This is the outer skin of the lid over a robot's cargo bay. Heights count from the bay's rim, lengths back from the seam with the nose. At the rim the bay is 536 mm wide, its rear wall lies at 542 mm and its rear corners have a 68 mm radius. A soft lip takes up the first 21 mm behind the seam and is bonded under the skin's front edge. An inner liner, 3 mm inside the bay's outline at the rim, is bonded in up to 12 mm height; its dome rises to 64 mm. A raised panel on the rear wall, 408 mm wide with 45 mm corner radii, reaches 19 mm above the rim. The lid swings up by 75° about an axis 51 mm ahead of the seam and 94 mm up. The lidar looks out from 194 mm up. People lean on it with 250 N, in sun and rain. Volume: 200 a year.

A skin over half a metre each way, at 200 a year, suits thermoforming: one male tool, 3 mm ASA that bears the sun, and a routed edge.

The roof is curved both ways, 3,000 mm lengthwise and 2,200 mm across. That sheds rain and stiffens the sheet against a leaning person; the 250 N remain to be tested. It peaks 98 mm above the rim, well below the lidar's view and 34 mm above the liner's dome. The air between insulates the bay.

Sides and rear lean in by 3° toward the top, which releases the skin from its tool. A 64 mm shoulder joins them to the roof and keeps the sheet from thinning at a sharp edge.

The lower edge ends 1 mm above the rim, and the inside of the walls gives the liner its bonding band. At the rear a notch, 22 mm above the rim and, with its 48 mm corner radii, 397 mm wide at the skin's lower edge, clears the raised panel by 3 mm. Along it the bonding band is missing, and the skin ends 10 mm above the liner's edge: left open, this slot would let rain blow into the lid. A strip of closed-cell EPDM foam, 400 mm long, 15 mm wide and 20 mm high, closes it. It is bonded on the liner's edge and against the skin's inside, which it overlaps by 10 mm above the notch, and is soft enough to follow the shoulder's curve there. At both its ends, adhesive fills the groove between the skin and the liner's rounded edge. The strip is fitted when skin and liner are joined, so the model shows the skin alone.

The model, in CadQuery:

```python
"""Lid. The rim lies at z = 502 and the seam at y = -114; y runs back, z up."""

from math import cos, radians, sqrt, tan
import cadquery as cq

WALL = 3
HALF_W = 268
SEAM_Y = -114
REAR_Y = 428
RIM_Z = 502
SEAM_GAP = 1
LEAN = 3
SHOULDER_R = 64
CORNER_R = 68
CROWN_R = 2200
ROOF = (3000, 60, 600)
PANEL = (408, 386, 260)
PANEL_Z = 391
PANEL_R = 45
GUARD_W = 20


def crown(roof, inset=0):
    """All that lies under a roof that is curved both ways."""
    along, apex_y, apex_z = roof
    axis_z = apex_z - along
    low_z = apex_z + 10 - 700
    edge_z = apex_z - CROWN_R + sqrt((CROWN_R - inset) ** 2 - 350**2)
    return (
        cq.Workplane("XZ", origin=(0, apex_y, 0))
        .moveTo(-350, low_z)
        .lineTo(350, low_z)
        .lineTo(350, edge_z)
        .threePointArc((0, apex_z - inset), (-350, edge_z))
        .close()
        .revolve(100, (0, axis_z), (1, axis_z))
        .rotate((0, apex_y, axis_z), (1, apex_y, axis_z), -50)
    )


def plan_block(inset, lean, z0, z1):
    """The cargo section's plan between two heights; it runs on past the seam."""
    front = SEAM_Y - 50
    shift0, shift1 = (
        (z - RIM_Z) * tan(radians(lean)) - inset / cos(radians(lean)) for z in (z0, z1)
    )
    x0, x1 = HALF_W + shift0, HALF_W + shift1
    side_view = (
        cq.Workplane("YZ")
        .polyline([(front, z0), (REAR_Y + shift0, z0), (REAR_Y + shift1, z1), (front, z1)])
        .close()
        .extrude(320, both=True)
    )
    return (
        cq.Workplane("XZ", origin=(0, front, 0))
        .polyline([(-x0, z0), (x0, z0), (x1, z1), (-x1, z1)])
        .close()
        .extrude(-700)
        .intersect(side_view)
        .edges()
        .filter(lambda e: e.Center().y > 300 and e.BoundingBox().zlen > 10)
        .fillet(CORNER_R - inset)
    )


def lid_body(inset=0):
    return (
        plan_block(inset, -LEAN, RIM_Z - 20, 700)
        .intersect(crown(ROOF, inset))
        .faces(">Z")
        .edges()
        .filter(lambda e: e.Center().y > 0)
        .fillet(SHOULDER_R - inset)
    )


def lid_notch(y, depth):
    """The lid's lower edge clears the rear panel; a foam strip, bonded in behind it, closes the slot above the liner."""
    low, high = RIM_Z - 60, PANEL_Z + PANEL[2] / 2 + 3
    return (
        cq.Workplane("XZ", origin=(0, y, (low + high) / 2))
        .rect(PANEL[0] + 6, high - low)
        .extrude(depth)
        .edges("|Y and >Z")
        .fillet(PANEL_R + 3)
    )


LID_FRONT = SEAM_Y + SEAM_GAP + GUARD_W

lid_space = cq.Workplane("XY", origin=(0, LID_FRONT, RIM_Z + SEAM_GAP)).box(
    640, 600, 200, centered=(True, False, False)
)

result = (
    lid_body()
    .cut(lid_body(WALL))
    .intersect(lid_space)
    .cut(lid_notch(REAR_Y + 5, 30))
)
```
